A trombone player's left hand holds a cross brace between two parallel cylinders, each 15.4 mm in diameter, with axes 84 mm apart. This piece fixes one end of that brace to one cylinder, square to it. The brace is a tube 12 mm outside and 64 mm long, so each end stops 10 mm from the cylinder's axis; fingers need most of the length between the cylinders. In a snatch the brace carries 40 N across its middle. Hands make it sweaty. Two go into each instrument, 8,000 a year.

A short sleeve with its foot coped to the cylinder does this with one piece of drawn C260 tube. The bore is 12.1 mm, which leaves 0.1 mm for solder, and the wall is 0.7 mm.

It stands 14 mm above the cylinder's crest and takes in 11.7 mm of the brace. The brace ends 2.3 mm above the crest, so the soldering jig sets the spacing and the cut length of the brace does not. About 40 mm stays open for the fingers between the two sleeves.

Held at both ends, the brace puts 40 x 68.6 / 8 = 343 N mm on each foot. The sleeve's section modulus is 86 mm³, so it sees 4 MPa. The foot is silver-brazed to its cylinder first, and the brace is soft-soldered in later.

The part in CadQuery (millimetres):

```python
"""Grip socket."""

import cadquery as cq

SOLDER = 0.1  # play of a soldered socket, on the diameter
GRIP_D = 15.4
SOCKET_WALL = 0.7
GRIP_BRACE_D = 12
SLIDE_SOCKET_L = 14


def host_tube(radius):
    """What a foot is coped to: a tube along x with its crest at the origin."""
    return cq.Workplane("YZ", origin=(-2 * radius, 0, -radius)).circle(radius).extrude(4 * radius)


def make_socket(brace_d, wall, length, radius):
    return (
        cq.Workplane("XY", origin=(0, 0, length))
        .circle((brace_d + SOLDER) / 2 + wall)
        .circle((brace_d + SOLDER) / 2)
        .extrude(-length - radius)
        .cut(host_tube(radius))
    )


result = make_socket(GRIP_BRACE_D, SOCKET_WALL, SLIDE_SOCKET_L, GRIP_D / 2)
```
